A six-legged toy robot of 0.9 kg has a straight rail along each side, and everything that moves hangs on it by M4 screws. Taking the front leg's pivot as zero, the screws lie in one line: cross beams at 32, 48, 128 and 144 mm, a motor bracket at 96 and 112 mm, a rocker's shaft at 160 mm and the rear leg's pivot at 208 mm; the cross beams' ends are 8 mm high and 24 mm wide, the nuts on the inside are 7 mm across flats, and a 25 mm motor lies with its axis 20 mm below the line. When a child holds a leg, the motor can load its rail with 62 N midway between the end pivots, and the yearly need is 20,000.

The motor's top lies 7.5 mm below the hole line. A 12 mm high rail reaches 6 mm down and clears it by 1.5 mm.

I extrude the bar in 6061-T6, 4 mm thick, with a groove 9 mm wide and 1 mm deep in the inner face. The groove takes the cross beams' ends and the nuts and leaves a 3 mm web. Bending is slight: 62 N x 208 / 4 = 3,220 N mm over about 83 mm³ at a hole is 39 MPa.

After sawing to 220 mm, the holes are made 4.1 mm, so that a leg's M4 screw passes freely, with 0.3 mm lead-ins. They stand 8 mm apart over the last five at each end and 16 mm apart between. These 18 holes include every position asked for. The ends are flat arcs of 9 mm radius with blended corners.

The part in OpenSCAD (millimetres):

```openscad
// Rail.

$fn = 96;

GRID = 8;
KIT_HOLE = 4.1;  // passes an M4 screw and turns on it
LEAD_IN = 0.3;  // at the mouths of the beams' holes
BEAM_W = 12;
BEAM_T = 4;
BEAM_WEB = 3;
GROOVE_W = 9;
END_R = 9;  // a flat arc, half a width beyond the last hole
END_BLEND = 2;
CLOSE_HOLES = 5;  // at each end; double pitch between
RAIL_SPAN = 208;

eps = 0.01;

function beam_holes(span) =
    let (close = (CLOSE_HOLES - 1) * GRID)
    [for (x = [0 : GRID : span]) if (min(x, span - x) <= close || x % (2 * GRID) == 0) x];

module outline(span) {
    offset(r = END_BLEND) offset(delta = -END_BLEND)
        intersection() {
            hull()
                for (x = [END_R - BEAM_W / 2, span + BEAM_W / 2 - END_R])
                    translate([x, 0]) circle(r = END_R);
            translate([span / 2, 0])
                square([span + 2 * BEAM_W, BEAM_W], center = true);
        }
}

// through the web, with a lead-in at both mouths
module kit_hole() {
    r = KIT_HOLE / 2;
    rotate_extrude()
        polygon([
            [0, -eps],
            [r + LEAD_IN + eps, -eps],
            [r, LEAD_IN],
            [r, BEAM_WEB - LEAD_IN],
            [r + LEAD_IN + eps, BEAM_WEB + eps],
            [0, BEAM_WEB + eps]
        ]);
}

module beam(span) {
    difference() {
        linear_extrude(BEAM_T) outline(span);
        translate([-BEAM_W, -GROOVE_W / 2, BEAM_WEB])
            cube([span + 2 * BEAM_W, GROOVE_W, BEAM_T]);
        for (x = beam_holes(span))
            translate([x, 0, 0]) kit_hole();
    }
}

beam(RAIL_SPAN);
```
